Inside a robot's wrist, a drive turns a right angle twice at 1:1. One design serves all four shaft ends, so 6,000 a year are needed. Distances are from the point where the two axes cross.

1. Shaft end: Ø15 from 19.5 to 35 mm, then a shoulder or a bearing's inner ring, with two opposite keys 5 mm wide that stand 2 mm proud. An M5 end screw with a Ø22 washer clamps the gear.
2. A shim of nominally 1 mm behind the gear sets the mesh.
3. The clamp must bear on the gear, not on the shaft's end, with any shim from 0.7 to 1.5 mm.
4. Gear and shaft go in through a Ø56 bore.
5. Torque peaks at 21.8 N m; speed reaches 3,240 rpm, in grease.
6. The shop has no grinding or lapping of teeth.

Straight teeth are what this shop can make: a mill cuts them, and superfinishing smooths them after hardening. Spiral teeth would run quieter but need lapping.

The Ø56 bore sets the size. Twenty teeth of module 2.5 give a pitch diameter of 50 mm and 53.5 mm over the tips. With a 10 mm face the mean radius is 21.5 mm, so the teeth carry 21.8 / 0.0215 = 1.0 kN, about 135 MPa at the root. Case-hardened 16MnCr5 takes that with room for shock.

The hub runs from 19 to 34 mm. Its front stands 0.5 mm beyond the shaft's end at the nominal shim, and still 0.2 mm with the thinnest, so the washer always clamps the gear. Two broached keyways share the torque at about 55 MPa on the keys' flanks.

The bore is ground after hardening, to slide on without rocking.

CAD program (CadQuery, mm):

```python
"""Small mitre gear."""

import math
import cadquery as cq

KEY_WIDE, KEY_HIGH, KEY_DEPTH = 5, 5, 3  # DIN 6885
BACKLASH, PRESSURE = 0.1, 20
MODULE, TEETH, FACE, BORE, FRONT, BACK = 2.5, 20, 10, 15, 19, 34  # front and back of the hub, from the apex
HUB_BORE = 15.01


def sin(degrees):
    return math.sin(math.radians(degrees))


def cos(degrees):
    return math.cos(math.radians(degrees))


def polar(r, degrees):
    return (r * cos(degrees), r * sin(degrees))


def flank(module, teeth, top=1, backlash=BACKLASH):
    """(radius, angle from the tooth's middle) up an involute flank, from the root to that many modules over the pitch circle."""
    pitch = module * teeth / 2
    base, root = pitch * cos(PRESSURE), pitch - 1.25 * module
    roll = lambda r: math.tan(a := math.acos(min(base / r, 1))) - a
    half = (math.pi * module / 2 - backlash) / (2 * pitch) + roll(pitch)
    return [(r, math.degrees(half - roll(r))) for r in (root + k * (1.25 + top) * module / 6 for k in range(7))]


KEYWAY_REACH = BORE / 2 + KEY_HIGH - KEY_DEPTH + 0.3
CONE_DISTANCE = MODULE * TEETH / math.sqrt(2)


def mitre_blank():
    """About the pitch cone's apex, the hub toward +z."""
    heel = CONE_DISTANCE
    toe = heel - FACE
    on_cone = lambda s, h: ((s + h) / math.sqrt(2), (s - h) / math.sqrt(2))
    bore = HUB_BORE / 2
    inner, outer = toe * math.sqrt(2), heel * math.sqrt(2)
    tips = [on_cone(toe, MODULE * toe / heel), on_cone(heel, MODULE)]
    lead = 0.3
    mouth = [(bore + lead, BACK), (bore, BACK - lead)]
    return [(bore, FRONT), (inner - FRONT, FRONT), *tips, (22, outer - 22), (22, BACK), *mouth]


def mitre_flank():
    """One flank of the gap on +x, at the heel: the back cone's involute, from root to tip."""
    teeth = TEETH * math.sqrt(2)
    return [polar(r, 180 / teeth - a) for r, a in flank(MODULE, teeth, 1.25)]


def gap(size):
    one, other = ([(up * size, sign * across * size) for up, across in mitre_flank()] for sign in (1, -1))
    apex = (0, 0, math.sqrt(2) * CONE_DISTANCE * size)
    back_cone = cq.Plane(origin=apex, xDir=(1, 0, -1), normal=(1, 0, 1))
    return (
        cq.Workplane(back_cone)
        .spline(one)
        .lineTo(*other[-1])
        .spline(other[-2::-1], includeCurrent=True)
        .close()
        .val()
    )


gear = cq.Workplane("XZ").polyline(mitre_blank()).close().revolve(360, (0, 0, 0), (0, 1, 0))

cutter = cq.Workplane(obj=cq.Solid.makeLoft([gap(0.6), gap(1.1)], True))
for k in range(TEETH):
    gear = gear.cut(cutter.rotate((0, 0, 0), (0, 0, 1), (k + 0.5) * 360 / TEETH))

broached = cq.Workplane("XY").rect(2 * KEYWAY_REACH, KEY_WIDE).extrude(BACK)

result = gear.cut(broached)
```
